The bottom of a gripper's cylinder needs a removable, airtight cap that also carries the piston's end stop; 3,000 a year, 0.7 MPa. In mm from the body's base: the cap goes in from below and rests on a circlip whose top is at z 2.7 and whose opening is 22.8. The hole is 26 wide up to z 3.2, then narrows at 30° a side to the 25 bore. The piston comes down to z 8.5 with 410 N (236 N from its own air, the rest from a second piston through the finger levers) and lands on a urethane washer, 13 x 5.8 x 1.5, which must stay on the cap without glue; the piston has a recess 8 wide and 1.5 deep in its underside. An airway enters through the bore's wall from z 6.55 to 8.85 and must not be closed off.

Air and the landing piston push the cap onto its circlip by turns, with 344 N and 410 N, small loads for a solid aluminium disc, so it is simply turned from 6061-T6 and anodised.

A 25.9 mm flange rests on the circlip. Above it, a cone matches the body's, so the cap can't be pushed up into the bore. The disc then fits the bore at 24.88 mm, with a groove for a 22 x 1.5 mm O-ring squeezed by 20%. The body's cone leads that ring in.

The disc's top is at z 7.0, which covers only the lowest 0.45 mm of the airway. A 6 mm stud with a 7.2 mm head holds the washer: it stretches over the head and sits round the neck. The head stands 0.8 mm above the washer and enters the piston's recess with 0.7 mm to spare, so the piston meets urethane only.

CAD program (CadQuery, mm):

```python
"""End cap. Its underside is at z = 0, which is 2.7 above the body's base."""

from math import radians, tan
import cadquery as cq

EDGE = 0.3  # chamfer on turned pieces
BORE = 25
LEAD_ANGLE = 30  # lead-in for seals
RECESS_D = 26
CAP_SEAL = (22, 1.5, 22.6, 2)
CAP_FLANGE_D, CAP_FLANGE_H = RECESS_D - 0.1, 0.4
CAP_H = 4.3
STUD_D, STUD_HEAD_D, STUD_HEAD_H = 6, 7.2, 0.8  # the cap's bumper is buttoned onto this stud
CAP_SEAL_Z = 1.4
PISTON_D = BORE - 0.12  # the piston's diameter, which the cap's disc shares
BUMPER_H = 1.5
LEAD_SLOPE = tan(radians(LEAD_ANGLE))
CAP_CONE_TOP = CAP_FLANGE_H + (CAP_FLANGE_D - PISTON_D) / 2 / LEAD_SLOPE
STUD_NECK_TOP = CAP_H + BUMPER_H
STUD_TOP = STUD_NECK_TOP + STUD_HEAD_H


def turned(outline):
    """The solid revolved about z, from (diameter, z) corners."""
    return (
        cq.Workplane("XZ")
        .polyline([(d / 2, z) for d, z in outline])
        .close()
        .revolve(360, (0, 0), (0, 1))
    )


def gland(seal, face_d, z):
    """Corners of an O-ring's groove in a face of that diameter, from z upward."""
    floor_d, width = seal[2:]
    return [(face_d, z), (floor_d, z), (floor_d, z + width), (face_d, z + width)]


cap = turned([
    (0, 0), (CAP_FLANGE_D, 0), (CAP_FLANGE_D, CAP_FLANGE_H), (PISTON_D, CAP_CONE_TOP),
    *gland(CAP_SEAL, PISTON_D, CAP_SEAL_Z), (PISTON_D, CAP_H - EDGE), (PISTON_D - 2 * EDGE, CAP_H),
    (STUD_D, CAP_H), (STUD_D, STUD_NECK_TOP), (STUD_HEAD_D, STUD_NECK_TOP),
    (STUD_HEAD_D, STUD_TOP - EDGE), (STUD_HEAD_D - 2 * EDGE, STUD_TOP), (0, STUD_TOP),
])

result = cap
```
